Inside a welding robot's wrist, a 20 mm torch cable runs through a hollow hardened gear that turns round it by ±210°, at up to 102 rpm. The cable leans and bends there, and needs protection from the gear's bore and edges. That bore is 52 mm across and 25 long. A tool flange with a bore of 50 mm is screwed to the gear's front end; behind it is a recess 58 mm across, which leaves a gap 2 mm deep between flange and gear. Past the gear's rear end lies a fixed bore of 58 mm. Keep at least 42 mm open for the cable. The yearly number is 1,500.

Since the cable rubs while the gear turns, the protection should be smooth and slippery: a thin acetal sleeve, turned from tube.

It is 51.9 mm outside, so it slides into the 52 mm bore, and 49 inside, which leaves more than the 42 mm asked for and a wall of 1.45 mm. No glue or screw is needed. A collar, 57 mm across and 1.7 thick, lies in the 2 mm gap behind the flange and is shut in when the flange is screwed on.

The sleeve is 30 mm long over all and stands 3 mm out of the gear's rear end, so the cable never meets that steel edge as it bends away. The bore's front mouth has a 0.4 mm chamfer. At the rear one that would not be enough: the cable bends over it while the gear turns, and a chamfer would leave two corners that rub the cable's jacket. So the bore's rear mouth has a radius of 1 mm instead; the 1.45 mm wall has room for it beside the 0.4 mm chamfer outside.

The model, in build123d:

```python
"""T liner, drawn where it sits in the wrist: X is the gear's axis and points away from the tool flange. The gear's front end is at x = -75, its rear end at x = -50."""

from typing import NamedTuple
from build123d import *

def point(axis, at, u=0, v=0):
    """The point that lies at a station of an axis, with the other two coordinates in the order x, y, z."""
    return Vector({"X": (at, u, v), "Y": (u, at, v), "Z": (u, v, at)}[axis])


class Turned(NamedTuple):
    """A round piece. Outside and inside read: station, diameter, station, diameter ... station."""
    axis: str
    outside: tuple
    inside: tuple = ()
    edge: float = 0.5  # lead-in chamfer on every proud corner

    def contour(self, side):
        """(radius, station) along the outside (1) or the inside (-1)."""
        steps = self.outside if side > 0 else self.inside or (self.outside[0], 0, self.outside[-1])
        stations, radii, found = steps[::2], [d / 2 for d in steps[1::2]], []
        for k, r in enumerate(radii):
            drops = [side * (r - radii[j]) if 0 <= j < len(radii) else r for j in (k - 1, k + 1)]
            a, b = (min(self.edge, max(drop, 0) / 2) * (side > 0 or r > 6) for drop in drops)
            found += [(r - side * a, stations[k])] * bool(a) + [(r, stations[k] + a), (r, stations[k + 1] - b)] + [(r - side * b, stations[k + 1])] * bool(b)
        return found


T_LINER = Turned("X", (-77, 57, -75.3, 51.9, -47), (-77, 49, -47), 0.4)  # keeps the torch cable off the gear; its collar is shut in behind the flange
MOUTH_RADIUS = 1  # at the bore's rear mouth, where the cable bends away


def half_section(piece):
    """The sketch that the liner is revolved from, with a radius instead of a chamfer at the bore's rear mouth."""
    mouth = (piece.inside[1] / 2, piece.inside[-1])
    corners = piece.contour(1) + [mouth] + piece.contour(-1)[1::-1]
    half = Face(Wire.make_polygon([point(piece.axis, at, r) for r, at in corners]))
    return half.fillet_2d(MOUTH_RADIUS, [half.vertices().sort_by_distance(point(piece.axis, mouth[1], mouth[0]))[0]])


with BuildPart() as liner:
    revolve(half_section(T_LINER), Axis.X)

result = liner.part
```
